- Central housing of a small servo. Datum: case centre, z 0 at upper seam, mm.
- Upper and lower cases: outlines 40.4 x 20.2 and 40.1 x 19.9 at their seams, lower seam z −16.3, 2 mm screws at (±17.4, ±7.3), 0.9 high seam gaskets. The lower case's spigot, 37.8 x 17.6, stands 1.3 above its seam.
- Output, x −10.1: bearing 4x9x4 standing at z −8.3; sensor Ø12 x 4.5 below z −9.3, with a 6 wide tab out to x −17.9, screw at (−4.4, 5.7).
- Pins Ø2.5 at x 0.9 and Ø2 at x 10.8, feet z −6.9; gears stand at z −3.65 and −5.25.
- Wheels: Ø16.2 round the first pin from z −3.3, Ø15.6 round the second from z −1.7.
- Motor Ø17.1, x 5.55, below z −6.9: boss Ø4, pinion Ø3.9, M1.6 holes at y ±5, clocking hole Ø1.4, 1 deep, at (1.55, 4).
- Board: top z −24.9, located at (−12.6, ±6.7).
- Lead grommet 7 wide, x 17.7 to 18.9, pressed at z −15; lead 1.3 thick, centred at z −17.55.
- Stall: 200 N at the Ø2.5 pin, 180 N at the bearing.
- Mud, rain. 200,000 yearly.

One moulding holds the lower end of every axis, so the centre distances there depend on one tool and not on assembly. Glass-filled nylon is strong enough: the large pin's foot presses 200 / (2.5 x 3.25) = 25 MPa on its boss, and the moist material stands about 100.

A 1.4 mm plate divides the gear room from the motor room. The motor hangs under it, centred in a 4.05 mm hole that also lets the pinion through. The pin holes are 0.02 mm tight and go right through, so the pins stop on the motor's face. The bearing boss has 1 mm walls and a web to the large pin's boss, since the gear force pushes the two apart.

The walls are scalloped round both wheels and the motor. A 1.3 mm spigot locates the upper case; it is left out at the end, where the wheel would leave it only about 0.2 mm thick. Below, a cup takes the sensor and two pegged posts take the board. Everything opens up or down, so a two-plate mould will do.

The model, in build123d:

```python
"""Middle case."""

import math
from build123d import *

CASE_L, CASE_W, CASE_R = 40.4, 20.2, 1.4
COVER_H = 11.2
MIDDLE_H = 16.3
SEAM_H = COVER_H + MIDDLE_H
DRAFT = 0.5
EDGE_R = 0.5
SEAM_BREAK = 0.15
WALL, MIDDLE_WALL, LIP_WALL = 1.2, 1.5, 2
LIP_INSET, LIP_H, LIP_PLAY = 1.15, 1.3, 0.1  # the spigot that locates each seam
SKIRT, REBATE_H = 0.45, 0.65  # rebate for the seam's gasket
SPIGOT_GAP = 6.5  # a spigot is left out where the motor or a wheel comes close to the wall
ROOM_R, FLOOR_R = 0.5, 0.3  # inside corners
LEAD_IN = 0.3
WAIST = MIDDLE_H * math.tan(math.radians(DRAFT))  # how far the lower seam lies inside the upper one
OUTPUT_X = -10.1
SCREW_X, SCREW_Y = 17.4, 7.3
WINDOW_H = 2.5
SCREW_CLEAR = 2.2
SCREW_PILOT = 1.7
POST_R = 2  # corner posts round the screws
MOTOR_SCREW_CLEAR = 1.8
POT_SCREW_L = 5
STAGES = {1: (0.3, 10, 25, 1.21), 2: (0.3, 13, 53, 1.21), 3: (0.3, 15, 51, 1.21), 4: (0.3, 14, 52, 3.04), 5: (0.5, 12, 32, 4.5)}
SHIFT = 0.5
CENTRES = {n: m * (pinion + wheel) / 2 for n, (m, pinion, wheel, _) in STAGES.items()}
CENTRE_PIN_X = OUTPUT_X + CENTRES[5]
SIDE_PIN_X = CENTRE_PIN_X + CENTRES[4]
MOTOR_X = SIDE_PIN_X - CENTRES[1]
WHEEL_Z = {1: -4.9, 2: -3.3, 3: -1.7, 4: -0.1, 5: 3.25}  # underside of each stage's wheel
THRUST_H = 0.3
END_PLAY = 0.05
PAD_Z = {n: z - THRUST_H - END_PLAY for n, z in WHEEL_Z.items()}  # the face that each cluster stands on
GEAR_ROOM = 0.2
CENTRE_PIN_D = 2.5
SIDE_PIN_D = 2
PIN_PRESS = 0.02
PLATE_Z, PLATE_T = -6.9, 1.4  # the middle case's plate; both pins pass through it and stop on the motor's face
PIN_BOSS_WALL = 1.1
CENTRE_BOSS_D = 6
LOWER_BEARING = (4, 9, 4)  # 684ZZ
LOWER_BEARING_Z = -8.3
SEAT_PRESS = 0.04
SEAT_WALL, SEAT_HOLE_D = 1, 7.8  # round and under the lower bearing
MOTOR_D = 17.1
MOTOR_L = 18
MOTOR_BOSS_D = 4
MOTOR_SCREW_PITCH = 10
MOTOR_PILOT_D, MOTOR_ROOM_D = MOTOR_BOSS_D + 0.05, MOTOR_D + 0.2  # the can lies close to both side walls, which carry off its heat
MOTOR_PIP_D, MOTOR_PIP_H, MOTOR_PIP_AT = 1.3, 0.8, (-4, 4)  # clocks the motor by a hole in its face
POT_D = 12
POT_H = 4.5
POT_TAB_W = 6
POT_Z = LOWER_BEARING_Z - SEAT_WALL
POT_SCREW_REACH, POT_SCREW_ANGLE = 8.1, 45
POT_PROUD = 0.15
POT_SCREW_AT = (OUTPUT_X + POT_SCREW_REACH * math.cos(math.radians(POT_SCREW_ANGLE)), POT_SCREW_REACH * math.sin(math.radians(POT_SCREW_ANGLE)))
BOARD_TOP_H = SEAM_H + PLATE_Z - MOTOR_L  # the board lies against the motor's brush cap and two posts of the middle case
BOARD_POST_D, BOARD_POST_X, BOARD_POST_Y, BOARD_PEG_D, BOARD_PEG_L = 1.8, -12.6, 6.7, 1, 0.7
LEAD_WIRE_D = 1.3
LEAD_H = COVER_H - WINDOW_H / 2
PRONG_T, PRONG_L, PRONG_PITCH = 1.2, 1.2, 2.8  # the grommet's back stop
GROMMET_W = 7
GROMMET_T = 1.25
GROMMET_X = CASE_L / 2 - WAIST - LIP_INSET - GROMMET_T
BOARD_POSTS = [(BOARD_POST_X, side * BOARD_POST_Y) for side in (-1, 1)]
SCREW_PLACES = [(sx * SCREW_X, sy * SCREW_Y) for sx in (-1, 1) for sy in (-1, 1)]
UP = (Align.CENTER, Align.CENTER, Align.MIN)
DOWN = (Align.CENTER, Align.CENTER, Align.MAX)


def level(z):
    return Plane.XY.offset(z)


def drafted(plan, height, angle, end_r=0):
    """A prism on a plan with hollow corners, its sides leaning in by the angle, its far end rounded."""
    with BuildPart() as prism:
        extrude(plan, height, dir=(0, 0, 1))
        draft(prism.faces().filter_by(Plane.XY, reverse=True), level(plan.center().Z), math.copysign(1, height) * angle)
        if end_r:
            fillet(prism.faces().sort_by(Axis.Z)[-1 if height > 0 else 0].edges(), end_r)
    return prism.part


def outline(inset, z):
    """The case's plan, set in from the upper seam."""
    with BuildSketch(level(z)) as plan:
        RectangleRounded(CASE_L - 2 * inset, CASE_W - 2 * inset, max(CASE_R - inset, EDGE_R))
    return plan.sketch


def corners(radius, z=0):
    """Four rounded squares that run from the case screws out past the corners."""
    with BuildSketch(level(z)) as plan:
        with Locations([(x + math.copysign(5, x), y + math.copysign(5, y)) for x, y in SCREW_PLACES]):
            RectangleRounded(10 + 2 * radius, 10 + 2 * radius, radius)
    return plan.sketch


def room(inset, z, post=POST_R):
    """The plan of the hollow inside a wall, less the corner posts."""
    with BuildSketch(level(z)) as plan:
        Rectangle(CASE_L - 2 * inset, CASE_W - 2 * inset)
        add(corners(post), mode=Mode.SUBTRACT)
        fillet([v for v in plan.vertices() if abs(v.X) > SCREW_X + 0.1 or abs(v.Y) > SCREW_Y + 0.1], ROOM_R)
    return plan.sketch


def tip_radius(stage, wheel):
    m, pinion_teeth, wheel_teeth, _ = STAGES[stage]
    return m * (wheel_teeth / 2 + 1 - SHIFT if wheel else pinion_teeth / 2 + 1 + SHIFT)


plate_top_z, cup_rim_z, socket_z = PLATE_Z + PLATE_T, POT_Z - POT_H + POT_PROUD, LIP_H - MIDDLE_H
bearing_top_z, board_z, wall_y = LOWER_BEARING_Z + LOWER_BEARING[2], BOARD_TOP_H - SEAM_H, CASE_W / 2 - WALL
with BuildPart() as middle:
    extrude(outline(0, 0), -MIDDLE_H, taper=DRAFT)
    chamfer(middle.edges().group_by(Axis.Z)[0] + middle.edges().group_by(Axis.Z)[-1], SEAM_BREAK)
    # spigot for the top case, and the rooms above and below the plate
    extrude(outline(LIP_INSET, 0), LIP_H)
    chamfer(middle.edges().group_by(Axis.Z)[-1], SEAM_BREAK)
    add(drafted(room(LIP_WALL, LIP_H), plate_top_z - LIP_H, DRAFT, FLOOR_R), mode=Mode.SUBTRACT)
    add(drafted(room(MIDDLE_WALL + WAIST, -MIDDLE_H), MIDDLE_H + PLATE_Z, DRAFT, FLOOR_R), mode=Mode.SUBTRACT)
    extrude(outline(WAIST + LIP_INSET - LIP_PLAY, -MIDDLE_H), LIP_H, mode=Mode.SUBTRACT)
    extrude(outline(WAIST + SKIRT, -MIDDLE_H), REBATE_H, mode=Mode.SUBTRACT)
    # the walls are scalloped round the first and the second wheel
    for x, stage in ((CENTRE_PIN_X, 2), (SIDE_PIN_X, 3)):
        with BuildSketch(level(PAD_Z[stage])):
            with Locations((x, 0)):
                Circle(tip_radius(stage, True) + GEAR_ROOM)
        extrude(amount=LIP_H - PAD_Z[stage], taper=-DRAFT, mode=Mode.SUBTRACT)
    with Locations((CASE_L / 2, 0, 0)):
        Box(2 * LIP_WALL, SPIGOT_GAP, LIP_H, align=UP, mode=Mode.SUBTRACT)
    # on the plate: bosses for the lower bearing and the pins, a web between them, and room for the motor pinion
    for x, d, z in ((OUTPUT_X, LOWER_BEARING[1] + 2 * SEAT_WALL, bearing_top_z), (CENTRE_PIN_X, CENTRE_BOSS_D, PAD_Z[2]),
                    (SIDE_PIN_X, SIDE_PIN_D + 2 * PIN_BOSS_WALL, PAD_Z[1])):
        with Locations((x, 0, plate_top_z)):
            Cylinder(d / 2, z - plate_top_z, align=UP)
    with Locations((OUTPUT_X, 0, plate_top_z)):
        Box(CENTRES[5], PLATE_T, bearing_top_z - plate_top_z, align=(Align.MIN, Align.CENTER, Align.MIN))
    with Locations((MOTOR_X, 0, plate_top_z)):
        Cylinder(tip_radius(1, False) + GEAR_ROOM, PAD_Z[2] - plate_top_z, align=UP, mode=Mode.SUBTRACT)
        Cylinder(MOTOR_PILOT_D / 2, PLATE_T, align=DOWN, mode=Mode.SUBTRACT)
    # under the plate: the potentiometer's cup with its screw boss, and two posts whose pegs locate the board
    with Locations((OUTPUT_X, 0, PLATE_Z)):
        Cylinder((POT_D + SEAT_WALL) / 2, PLATE_Z - POT_Z, align=DOWN)
    with BuildSketch(level(PLATE_Z), mode=Mode.PRIVATE) as cup:
        with Locations((OUTPUT_X, 0)):
            Circle(POT_D / 2 + SEAT_WALL)
            Rectangle(POT_D, POT_TAB_W + 2 * LIP_PLAY, align=(Align.MAX, Align.CENTER), mode=Mode.SUBTRACT)
        with Locations(POT_SCREW_AT):
            Circle(POST_R + LEAD_IN)
            Rectangle(2 * POST_R, wall_y - POT_SCREW_AT[1], align=(Align.CENTER, Align.MIN))
        with Locations([(x, math.copysign(wall_y + BOARD_POST_Y, y) / 2) for x, y in BOARD_POSTS]):
            Rectangle(WALL, wall_y - BOARD_POST_Y)
        with Locations((OUTPUT_X, 0)):
            Circle(POT_D / 2 + LIP_PLAY, mode=Mode.SUBTRACT)
    add(drafted(cup.sketch, cup_rim_z - PLATE_Z, DRAFT))
    with BuildSketch(level(board_z)):
        with Locations(BOARD_POSTS):
            Circle(BOARD_POST_D / 2)
    extrude(amount=PLATE_Z - board_z, taper=-DRAFT)
    with Locations([(x, y, board_z) for x, y in BOARD_POSTS]):
        Cylinder(BOARD_PEG_D / 2, BOARD_PEG_L, align=DOWN)
    chamfer(middle.edges().group_by(Axis.Z)[0], LEAD_IN)
    # the motor's room, scalloped out of both side walls, and the pip that clocks the motor
    with BuildSketch(level(PLATE_Z)):
        with Locations((MOTOR_X, 0)):
            Circle(MOTOR_ROOM_D / 2)
    extrude(amount=socket_z - PLATE_Z, taper=-DRAFT, mode=Mode.SUBTRACT)
    with Locations((MOTOR_X + MOTOR_PIP_AT[0], MOTOR_PIP_AT[1], PLATE_Z)):
        Cone(MOTOR_PIP_D / 2 - SEAM_BREAK, MOTOR_PIP_D / 2, MOTOR_PIP_H, align=DOWN)
    # seats and holes
    with Locations((OUTPUT_X, 0, bearing_top_z)):
        CounterSinkHole((LOWER_BEARING[1] - SEAT_PRESS) / 2, LOWER_BEARING[1] / 2 + LEAD_IN, LOWER_BEARING[2], 90)
        Hole(SEAT_HOLE_D / 2, bearing_top_z - POT_Z)
    with Locations([(MOTOR_X, side * MOTOR_SCREW_PITCH / 2, PLATE_Z) for side in (-1, 1)]):
        Cylinder(MOTOR_SCREW_CLEAR / 2, PLATE_T, align=UP, mode=Mode.SUBTRACT)
    for x, d, z in ((CENTRE_PIN_X, CENTRE_PIN_D - PIN_PRESS, PAD_Z[2]), (SIDE_PIN_X, SIDE_PIN_D - PIN_PRESS, PAD_Z[1])):
        with Locations((x, 0, z)):
            CounterSinkHole(d / 2, d / 2 + SEAM_BREAK, z - PLATE_Z, 90)
    with Locations(Location((*POT_SCREW_AT, cup_rim_z), (180, 0, 0))):
        CounterSinkHole(SCREW_PILOT / 2, SCREW_CLEAR / 2, POT_SCREW_L + 1, 90)
    with Locations([(x, y, LIP_H) for x, y in SCREW_PLACES]):
        Cone(SCREW_CLEAR / 2 + WAIST, SCREW_CLEAR / 2, MIDDLE_H, align=DOWN, mode=Mode.SUBTRACT)
    # pad that presses the grommet onto the lead, and two ribs that end in prongs behind it
    with BuildSketch(level(socket_z)):
        with Locations((GROMMET_X, 0)):
            Rectangle(GROMMET_T, GROMMET_W, align=(Align.MIN, Align.CENTER))
    extrude(amount=PLATE_Z - socket_z, taper=-DRAFT)
    back_x, tip_z = GROMMET_X - PRONG_L, LEAD_H + LEAD_WIRE_D / 2 + LEAD_IN - SEAM_H
    with BuildSketch(*[Plane.XZ.offset(side * PRONG_PITCH / 2) for side in (-1, 1)]):
        Polygon((back_x - LEAD_IN, PLATE_Z), (back_x, tip_z), (GROMMET_X - LEAD_IN, tip_z), (GROMMET_X, tip_z + LEAD_IN), (GROMMET_X, socket_z),
                (GROMMET_X + LEAD_IN, socket_z), (GROMMET_X + LEAD_IN, PLATE_Z), align=None)
    extrude(amount=PRONG_T / 2, both=True)
    draft([f for f in middle.faces(Select.LAST).filter_by(Plane.XZ) if abs(f.center().Y) < PRONG_PITCH], level(tip_z), -DRAFT)

result = middle.part
```
